Design the core that joins a suction cup's rubber body to its screwed-on adapter. The rubber is cured round it.

The top of the 54.5 mm rubber boss is z = 0, its underside z = -11. The adapter's plate rests on your part at z = 10. Its G3/8 spigot reaches 12 mm down: a 16.7 mm collar for 1.5 mm, then a 14.6 mm relief to 4 mm, then thread. A 14 × 1.5 mm O-ring lies in the relief.

Between boss and plate, your part passes through a 23 mm gap in a holder, parallel to the plate's edges. The adapter is tightened to 15 N m.

The rubber pulls with 587 N down, or with 426 N sideways at z = -57.5. Air needs an 8 mm passage. Keep it under 45 g. Quantity: 5,000 a year, too few to pay for a die.

At about 13 cm³ the part weighs 35 g in aluminium and would weigh 103 g in steel, so it is 6061-T6, turned and tapped from bar.

A 48 × 6 mm disc anchors it. The rubber hooks over the disc's upper face: 587 N on 1,030 mm² is 0.57 MPa. Six 4 mm holes key it against twisting. The 30 mm flange gives the mould a metal edge to shut on.

The 25 mm neck has flats 22 mm apart. They pass the 23 mm gap and take a spanner. They are milled in time with the thread, to lie parallel to the plate's edges. At the neck's foot, 426 N on 57.5 mm gives 24.5 N m and about 22 MPa.

A 17 mm seat squeezes the O-ring 18%. A 20° lead-in, 18.1 mm at the mouth, lets the ring enter unhurt. Thread runs from 4 to 14.1 mm deep, and the 8 mm bore goes on through the floor.

The part in CadQuery (millimetres):

```python
"""Insert."""

from math import radians, tan
import cadquery as cq

COVER = 2.5  # rubber over and under the anchor disc
THREAD_D = 16.662
TAP_DRILL = 15.25
NECK_D, NECK_H, NECK_AF, NECK_ROOT_R = 25, 10, 22, 0.5  # for a 22 spanner
FLANGE_D = 30
DISC_D, DISC_H = 48, 6  # anchor in the rubber
KEY_HOLES, KEY_D, KEY_PCD = 6, 4, 39  # the rubber flows through them
PASSAGE_D = 8  # the nominal air passage
SEAT_D, SEAT_H = 17, 4  # the spigot's O-ring seals here
LEAD_H, LEAD_ANGLE = 1.5, 20  # the seat's lead-in: 18.1 at its mouth, for a ring of 17.8 at most
THREAD_DEPTH, PORT_DEPTH, DRILL_POINT = 14.1, 16.2, 140
SEAT_LEAD = LEAD_H * tan(radians(LEAD_ANGLE))
DISC_Z = -COVER - DISC_H
CHAMFER = 0.5


def insert_outside():
    """The insert without its port: neck with flats, flange and keyed anchor disc."""
    neck = (
        cq.Workplane("XY")
        .circle(NECK_D / 2)
        .extrude(NECK_H)
        .faces(">Z")
        .edges()
        .chamfer(CHAMFER)
        .intersect(cq.Workplane("XY").box(NECK_AF, FLANGE_D, 3 * NECK_H))
    )
    flange = cq.Workplane("XY").circle(FLANGE_D / 2).extrude(-COVER)
    disc = (
        cq.Workplane("XY", origin=(0, 0, DISC_Z))
        .circle(DISC_D / 2)
        .extrude(DISC_H)
        .edges("%CIRCLE")
        .chamfer(CHAMFER)
        .faces(">Z")
        .workplane()
        .polarArray(KEY_PCD / 2, 0, 360, KEY_HOLES)
        .hole(KEY_D)
    )
    neck_root = cq.selectors.BoxSelector(
        (-NECK_D / 2 - 0.1, -NECK_D / 2 - 0.1, -0.1),
        (NECK_D / 2 + 0.1, NECK_D / 2 + 0.1, 0.1),
        boundingbox=True,
    )
    return disc.union(flange).union(neck).edges(neck_root).fillet(NECK_ROOT_R)


floor_z = NECK_H - PORT_DEPTH
point_h = (TAP_DRILL - PASSAGE_D) / 2 / tan(radians(DRILL_POINT / 2))
port = (
    cq.Workplane("XZ")
    .polyline([
        (0, DISC_Z), (PASSAGE_D / 2 + CHAMFER, DISC_Z), (PASSAGE_D / 2, DISC_Z + CHAMFER),
        (PASSAGE_D / 2, floor_z - point_h), (TAP_DRILL / 2, floor_z),
        (TAP_DRILL / 2, NECK_H - THREAD_DEPTH), (THREAD_D / 2, NECK_H - THREAD_DEPTH),
        (THREAD_D / 2, NECK_H - SEAT_H), (SEAT_D / 2, NECK_H - SEAT_H),
        (SEAT_D / 2, NECK_H - LEAD_H), (SEAT_D / 2 + SEAT_LEAD, NECK_H), (0, NECK_H),
    ])
    .close()
    .revolve(360, (0, 0, 0), (0, 1, 0))
)

result = insert_outside().cut(port)
```
